Where a flat three-wire lead, 4.5×1.5 mm, leaves a model car's servo, something must close the opening against dust and keep a 40 N pull off the solder joints. The opening is 6.2 mm wide and 3.6 mm high in a wall 1.4 mm thick; its lower edge is the rim of a separate cap, fitted last, and the lead runs through its centre. Outside there is 7 mm of room from the wall, inside only 1.3 mm before the circuit board's edge, and the yearly need is 20,000.

It has to seal, grip and bend, so it is moulded in NBR rubber, round a blade that forms the lead's slot.

The neck is 6.4 × 4 mm in a 6.2 × 3.6 mm opening. When the cap closes, it squeezes the rubber on to the lead and against the wall. From the collar inward the slot is 0.25 mm under the lead's size each way, and the lead is bonded in.

A collar outside and a keeper inside, both 7.4 × 4.6 mm, overlap the opening by 0.5 to 0.6 mm all round. The keeper takes the pull. It is 1 mm thick, which leaves 0.3 mm to the board. The 40 N is still to be tested.

Outside, a tail 4.3 mm long tapers from 6.4 × 3.6 to 5.8 × 2.8 mm, so that the lead bends gradually and not at the wall. With the 1.6 mm collar it stands out 5.9 mm.

CAD program (CadQuery, mm):

```python
"""Strain relief."""

import cadquery as cq

CAP_TOP = 4
CASE_END = 1.4
CABLE_Z, WIRE_D = 5.8, 1.5
NOTCH_W, NOTCH_R = 6.2, 1
NOTCH_H = 2 * (CABLE_Z - CAP_TOP)
NECK_SQUEEZE = (0.2, 0.4)  # with the tight slot, case and cap squeeze the rubber on the ribbon by 21% across and 24% in height
GRIP_SQUEEZE = 0.25  # in collar, neck and keeper the slot is that much under the ribbon's size
FLANGE_W, FLANGE_H, FLANGE_T, KEEPER_T = 7.4, 4.6, 1.6, 1
BOOT_L, BOOT_ROOT, BOOT_TIP = 4.3, (6.4, 3.6), (5.8, 2.8)


def ribbon_slot(start):
    """The ribbon's own size in the tail, and tight from the collar inward."""
    sections = [
        cq.Sketch().slot(2 * WIRE_D, WIRE_D - squeeze).moved(cq.Location(cq.Vector(0, 0, x)))
        for x, squeeze in ((start, 0), (-FLANGE_T - 1, 0), (-FLANGE_T, GRIP_SQUEEZE), (CASE_END + KEEPER_T, GRIP_SQUEEZE))
    ]
    return cq.Workplane("YZ").placeSketch(*sections).loft(ruled=True)


boot_sections = [
    cq.Sketch().rect(width, height).vertices().fillet(NOTCH_R).reset().moved(cq.Location(cq.Vector(0, 0, x)))
    for x, (width, height) in ((-FLANGE_T, BOOT_ROOT), (-FLANGE_T - BOOT_L, BOOT_TIP))
]
boot = cq.Workplane("YZ").placeSketch(*boot_sections).loft()

flange = cq.Workplane("YZ").rect(FLANGE_W, FLANGE_H).extrude(-FLANGE_T).edges("|X").fillet(NOTCH_R / 2)

# neck in the wall
neck = cq.Workplane("YZ").rect(NOTCH_W + NECK_SQUEEZE[0], NOTCH_H + NECK_SQUEEZE[1]).extrude(CASE_END)

# keeper behind the wall
keeper = (
    cq.Workplane("YZ")
    .workplane(offset=CASE_END)
    .rect(FLANGE_W, FLANGE_H)
    .extrude(KEEPER_T)
    .edges("|X")
    .fillet(NOTCH_R / 2)
)

result = boot.union(flange).union(neck).union(keeper).cut(ribbon_slot(-FLANGE_T - BOOT_L))
```
